The breaker's contacts are pulled open by a long tension spring. We need the pin that links its hook to a crank on the main shaft.

- The crank is 12 mm thick, with a 12 mm bore 36 mm from the shaft's axis. The pin stands out to the rear.
- The hook is bent from 3.6 mm wire. Its middle lies 24 mm behind the crank's rear face, and it must stay there.
- The spring's length is reckoned with the middle of the hook's wire 6.8 mm from the pin's axis.

The pull rises from 95 N with the breaker open to 260 N when it is closed. The crank swings 105° in about 40 ms, and the hook rocks on the pin each time, for 10,000 operations. If the hook slips off, the breaker may not open. Greased, indoors, 600 a year.

The hook must not wander, so it lies in a groove instead of on a plain pin. The groove is 10 mm wide at its mouth and slopes to a floor 10 mm in diameter. That puts the middle of the 3.6 mm wire at 5 + 1.8 = 6.8 mm from the axis. The corners of the floor have a 2 mm radius, close to the wire's own 1.8 mm, so the hook is not nicked as it rocks.

The pin is turned from 42CrMo4 bar that comes hardened and tempered, then blackened. Its seat is 12.05 mm for the crank's 12 mm bore, and this press fit alone holds it. Behind the seat the pin grows to 15 mm, and the shoulder sets how deep it goes in.

The full pull bends it most at the crank's face: 260 N × 24 mm = 6,240 N mm. Even on the thinner seat that is 6,240/172 = 36 MPa, which leaves plenty for the jerk of each stroke.

The model, in OpenSCAD:

```openscad
// Spring pin. z = 0 lies at the crank's front face and z runs to the rear, so the crank's rear face is at z = LEVER_T.

$fn = 96;

DRIVEN = 0.05;
LEVER_T = 12;
SPRING_PIN = 12;
SPRING_REACH = 24;
HOOK_GROOVE_W = 10;
PIN_GROOVE_DEPTH = 2.5;
PIN_SHOULDER = 1.5;

// A shaft along z from [diameter, z where it ends] steps, with a lead-in at both ends.
module stepped(steps, lead = 0.5) {
    n = len(steps);
    first = steps[0][0] / 2;
    last = steps[n - 1][0] / 2;
    z = steps[n - 1][1];
    rotate_extrude()
        polygon(concat(
            [[0, 0], [first - lead, 0], [first, lead]],
            [for (i = [0 : n - 2], j = [i, i + 1]) [steps[j][0] / 2, steps[i][1]]],
            [[last, z - lead], [last - lead, z], [0, z]]
        ));
}

// Takes a spring's hook, on a pin of this radius.
module hook_groove(r, z, depth) {
    near = z - HOOK_GROOVE_W / 2;
    far = z + HOOK_GROOVE_W / 2;
    flank = 3;
    corner = 2;
    // The flanks run on past the pin, so that only the corners at the bottom are rounded on it.
    past = 2;
    rotate_extrude()
        offset(r = corner) offset(delta = -corner)
            polygon([
                [r + past * depth, near - past * flank],
                [r - depth, near + flank],
                [r - depth, far - flank],
                [r + past * depth, far + past * flank]
            ]);
}

seat = SPRING_PIN;
reach = SPRING_REACH;

difference() {
    stepped([
        [seat + DRIVEN, LEVER_T],
        [seat + 2 * PIN_SHOULDER, LEVER_T + reach + HOOK_GROOVE_W / 2 + 2]
    ]);
    hook_groove(seat / 2 + PIN_SHOULDER, LEVER_T + reach, PIN_GROOVE_DEPTH);
}
```
